Bearing support for the free end of a gear's stub shaft, on the leg of a sewer robot. Twelve a year. Splashed with water and grit.

The shaft's axis is y 0, z 0. x runs outward from the leg's inner face.
- Stub: 15 mm across, with a shoulder at x 2 and its end at x 11. The head of an M6 cap screw, 10 mm across, stands 6 mm beyond that.
- Bearing: sealed, 15 × 28 × 7, pressed on the stub against the shoulder.
- Leg: flat top at z −16. A round trough of 45 mm diameter, on the shaft's axis, is cut 23 mm deep into it from the inner face. M6 threads at x 14.5, y ±30.5.
- The gear's face turns at x −1.

The support is lowered into the leg from above, with its bearing; then the leg slides onto the stub. Peak load is 1.1 kN, mostly sideways.

The trough already lies on the shaft's axis, so the support should take its position from that and not from its screws. Its back is therefore round, 0.06 mm smaller in radius than the trough. Small reliefs under the ears let it settle fully.

The trough holds only about 45° to either side, so a sideways load tries to climb out. Two ears, 76 mm over their ends, carry M6 screws that hold it down. The ears are 22 mm high, with the heads sunk 7 mm.

The bearing sits in a 28 mm bore, 7 mm deep, open toward the gear. Behind it a 24 mm hole runs through and clears the stub's screw. The body starts at x 2, which leaves 3 mm to the gear.

Milled from 6061; a dozen a year does not pay for a casting. Each ear's end has a short slot, 9 × 3 mm.

The model, in CadQuery:

```python
"""Upper pillow block. Here x runs from the robot's middle, so the leg's inner face is at x 99; y and z are the brief's."""

import math
import cadquery as cq

CLEARANCE = {2: 2.4, 2.5: 2.9, 3: 3.4, 4: 4.5, 5: 5.5, 6: 6.6, 8: 9}
CAP_HEAD = {2: 3.8, 2.5: 4.5, 3: 5.5, 4: 7, 5: 8.5, 6: 10, 8: 13}  # ISO 4762
LEAD_IN = 0.5  # chamfer of seats, spigots and shaft ends
RUNNING = 0.06
B6902_OUTSIDE, B6902_WIDTH = 28, 7
HALF = 50  # half the width of the robot's body
WHEEL_ROOM = 49  # for a wheel and its gear, between the robot's body and the leg
UPPER_X = HALF + WHEEL_ROOM
PILLOW_IN = 2
UPPER_TOP = -16
PILLOW_R, PILLOW_W, EAR_W = 22.5, 20, 25
UPPER_EAR = 38
UPPER_EAR_TOP = 6
SCREW_M, SCREW_SINK = 6, 7


def pillow(x, z, ear, ear_z):
    """A bearing housing with a round back and two ears; a relief under each ear lets it sit down."""
    r = PILLOW_R - RUNNING
    face = cq.Workplane("YZ", origin=(x, 0, 0))
    ears = face.center(0, sum(ear_z) / 2).rect(2 * ear, ear_z[1] - ear_z[0]).extrude(EAR_W)
    relief_y = math.sqrt(r ** 2 - (ear_z[0] - z) ** 2) + 1
    reliefs = (
        face.pushPoints([(side * relief_y, ear_z[0] - 1) for side in (-1, 1)])
        .circle(2.6)
        .extrude(EAR_W)
    )
    middle = cq.Workplane("XY").box(
        EAR_W - PILLOW_W, 2 * PILLOW_R + 1, 2 * PILLOW_R, centered=(False, True, True)
    ).translate((x + PILLOW_W, 0, z))
    inner_face = cq.Workplane(cq.Plane(origin=(x, 0, z), xDir=(0, 1, 0), normal=(-1, 0, 0)))

    return (
        face.center(0, z).circle(r).extrude(EAR_W)
        .union(ears)
        .edges("|X")
        .edges(cq.selectors.BoxSelector(
            (x - 1, 1 - ear, ear_z[1] - 0.01), (x + EAR_W + 1, ear - 1, ear_z[1] + 0.01)
        ))
        .fillet(2.6)
        .cut(reliefs)
        .cut(middle)
        .copyWorkplane(inner_face)
        .pushPoints([(0, 0)])
        .cboreHole(24, B6902_OUTSIDE, B6902_WIDTH)
        .edges(cq.selectors.NearestToPointSelector((x, 0, z)))
        .chamfer(LEAD_IN)
    )


ear_x = UPPER_X + PILLOW_IN + EAR_W / 2
housing = (
    pillow(UPPER_X + PILLOW_IN, 0, UPPER_EAR, (UPPER_TOP, UPPER_EAR_TOP))
    .copyWorkplane(cq.Workplane("XY", origin=(ear_x, 0, UPPER_EAR_TOP)))
    .pushPoints([(0, y) for y in (-30.5, 30.5)])
    .cboreHole(CLEARANCE[SCREW_M], math.ceil(CAP_HEAD[SCREW_M] + 0.5), SCREW_SINK)
)
for side in (1, -1):  # a slot in the end of each ear
    slot = (
        cq.Workplane("XZ", origin=(ear_x - 3, side * UPPER_EAR, UPPER_EAR_TOP - 11))
        .slot2D(9, 3)
        .extrude(side * 3)
    )
    housing = housing.cut(slot)

result = housing
```
